- Job: ties the two track frames of a 200 kg tracked mower to its body, and carries the weight between them.
- Datum: the machine's centreline and the ground. The frames' flat inner faces stand 257 mm each side. The body's 2 mm side walls, which hold the piece, stand at 225 mm.
- Its axis lies 97 mm above the ground. Inside the body it has room from 79 to 125 mm.
- Load: up to 2.0 kN on one frame, 325 mm from the centreline, at worst all on one piece.
- The front one also holds two lugs at its middle. They pull it forward, and about 15 degrees upward, with up to 4.1 kN, on a line 115 mm above its axis.
- Mud and water reach it inside and outside the body.
- Two a machine, 300 a year.

The piece has to resist bending both ways and twist, which calls for a closed section. I take 40 × 30 × 2 box tube in S235, sawn to 514 mm so that both ends butt on the frames and can be welded all round.

The 40 mm side lies level, because the lugs' forward pull is the hardest load. As a beam between the body's walls it sees 4,100 × 450 / 4 / 2,760 mm³ = 167 MPa. The pull's upward slant adds about 35 MPa at the corners, and the twist, half to each side, 55 MPa of shear. Together that is about 220 MPa, narrowly under the 235 MPa yield. A frame's weight on the 100 mm overhang gives about 85 MPa.

At 30 mm high the tube spans 82 to 112 mm above the ground, inside its room. Welding closes both ends, so a 5 mm hole lets the hot air out. It sits at mid-length on the underside, where the forward pull causes hardly any bending stress, and water drains from it.

CAD program (CadQuery, mm):

```python
"""Cross tube. The origin is the middle of its left end, 257 from the machine's centreline and 97 above the ground.
z runs along the tube to the right, x to the rear and y down, so the hole at +y is on the underside."""

import cadquery as cq

TRACK_Y = 325
BEAM_T = 3
BEAM_IN = 130
TUBE_WALL = 2
TUBE_R = 4
CROSS_W = 40
CROSS_H = 30
CROSS_Y = TRACK_Y - BEAM_IN / 2 - BEAM_T


def box_tube(w, h, length):
    outer = cq.Workplane("XY").rect(w, h).extrude(length).edges("|Z").fillet(TUBE_R)
    bore = (
        cq.Workplane("XY")
        .rect(w - 2 * TUBE_WALL, h - 2 * TUBE_WALL)
        .extrude(length)
        .edges("|Z")
        .fillet(TUBE_R - TUBE_WALL)
    )
    return outer.cut(bore)


tube = box_tube(CROSS_W, CROSS_H, 2 * CROSS_Y)
vent = (
    cq.Workplane("XZ", origin=(0, CROSS_H / 2, CROSS_Y))
    .circle(5 / 2)
    .extrude(2 * TUBE_WALL, both=True)
)
tube = tube.cut(vent)  # vent for welding

result = tube
```
